Design the fixed axle for one wheel of a rolling camera crane; with four to a crane, 240 are needed a year. It is permanently joined to a steel plate, 8 mm thick at the front wheels and 12 mm at the rear, through a 20 mm hole. The bought wheel has a hub 66 mm wide with a 20 mm bearing at each end and a spacer between their inner rings. Its tyre is 75 mm wide and must clear the plate by about 10 mm. A hardened washer, 5 mm thick with a 13 mm bore, closes the outer end. The worst load is 1.1 kN at the wheel's middle, on a studio floor.

The joint is permanent, so the axle is turned from weldable S355. An 8 mm spigot, 19.9 mm across, centres it in either plate, and a 26 mm collar squares it on the face before welding.

The tyre stands 4.5 mm proud of the hub, so a 15 mm collar leaves 10.5 mm between tyre and plate. The collar is also the shoulder for the inner bearing.

The journal is 19.99 mm and stops 0.5 mm short of the hub's outer face. The washer therefore clamps the bearings' inner rings and their spacer, not the axle's own shoulder. An M12 thread, 18 mm long, takes a lock nut.

The load acts 48 mm from the plate: 1.1 kN × 48 mm = 53 N m. The spigot is 0.1 mm loose in its hole and only centres, so the weld round the collar carries all of it. A 4 mm fillet all round, 2.8 mm in the throat, has about 1490 mm³, which makes 36 MPa. Where the journal meets the collar, 33 mm from the load, 36 N m on 784 mm³ make 46 MPa. Both are low for S355 and its weld.

The part in FreeCAD (millimetres):

```python
"""Stub axle."""

import FreeCAD as App
import Part
from FreeCAD import Vector

AXLE_D, AXLE_COLLAR, WHEEL_HUB_W, AXLE_SPIGOT = 20, 15, 66, 8


def section(*points):
    """The half section of a turned piece from (diameter, z) corners; a third number chamfers that corner."""
    spots, outline = [Vector(p[0] / 2, 0, p[1]) for p in points], []
    for k, (p, spot) in enumerate(zip(points, spots)):
        beside = (spots[k - 1], spots[(k + 1) % len(spots)])
        outline += [spot + (other - spot).normalize() * p[2] for other in beside] if len(p) > 2 else [spot]
    return Part.Face(Part.makePolygon(outline + outline[:1]))


journal = AXLE_COLLAR + WHEEL_HUB_W - 0.5
profile = section((0, -AXLE_SPIGOT), (AXLE_D - 0.1, -AXLE_SPIGOT, 1), (AXLE_D - 0.1, 0), (26, 0), (26, AXLE_COLLAR), (AXLE_D - 0.01, AXLE_COLLAR), (AXLE_D - 0.01, journal, 0.5),
                  (9.4, journal), (9.4, journal + 3), (12, journal + 3), (12, journal + 21, 1.3), (0, journal + 21))

result = profile.revolve(Vector(0, 0, 0), Vector(0, 0, 1), 360)
Part.show(result)
```
